The side wall where mains power enters a cabinet, 1,500 a year. Heights count from the plate it stands on, sideways from its middle.

It slides down between two posts 310 mm apart. Their grooves are 5 mm deep and 1.9 mm wide. A rail then closes the top, its underside at 352.

It carries a snap-in C14 inlet, centred at height 330. The inlet needs an opening of 27.5 × 32 mm in a sheet 1.5 mm thick. An M4 earth stud with a Ø4 press seat goes 25 mm to one side, at height 260. The wall must be earthed, and it should look like the rest of the white cabinet. Indoor use, with knocks from passing trolleys.

The inlet's catches fix the thickness at 1.5 mm. Steel sheet, DC01, takes trolley knocks and a pressed earth stud. The panel stays flat because the grooves hold both sides, so one laser cut makes it, with no bends and no tooling.

It is 319 mm wide. That puts 4.5 mm into each groove and leaves 0.5 mm at the bottom for the posts' tolerance. The height is 351.6 mm, 0.4 under the rail, so the rail closes without pressing on it. White powder adds about 0.07 mm a side, and 1.64 mm still slides in a 1.9 mm groove. The corners are rounded to 1 mm so that they enter easily.

Above the inlet only 5.6 mm of sheet remains. That strip is the weak place until the panel is in its grooves, so it should be handled by its sides. The powder insulates, so the stud's ring terminal needs a toothed washer.

The model, in CadQuery:

```python
"""Tall end panel, drawn lying flat: x runs sideways from its middle, y is the height above the plate, z the thickness."""

import cadquery as cq

CART_W = 470
POST = 80
PROFILE = 40
SPAN_W = CART_W - 2 * POST
UPPER_H = 392
SHEET = 1.5
PANEL_GROOVE = 5
PANEL_GAP = 0.4
PANEL_EARTH_AT = (25, 260)
MAINS_HOLE, INLET = (0, 330), (27.5, 32, 30)  # fused IEC 60320 C14 inlet in the tall end panel
TALL_PANEL_H = UPPER_H - PROFILE
span = SPAN_W
height = TALL_PANEL_H
gap = PANEL_GAP

panel = (
    cq.Workplane("XY")
    .box(span + 2 * PANEL_GROOVE - 1, height - gap, SHEET, centered=(True, False, False))
    .edges("|Z")
    .fillet(1)
)
inlet = (
    cq.Workplane("XY", origin=(*MAINS_HOLE, 0))
    .rect(*INLET[:2])
    .extrude(SHEET)
    .edges("|Z")
    .fillet(1)
)
earth = cq.Workplane("XY").moveTo(*PANEL_EARTH_AT).circle(2).extrude(SHEET)

result = panel.cut(inlet).cut(earth)
```
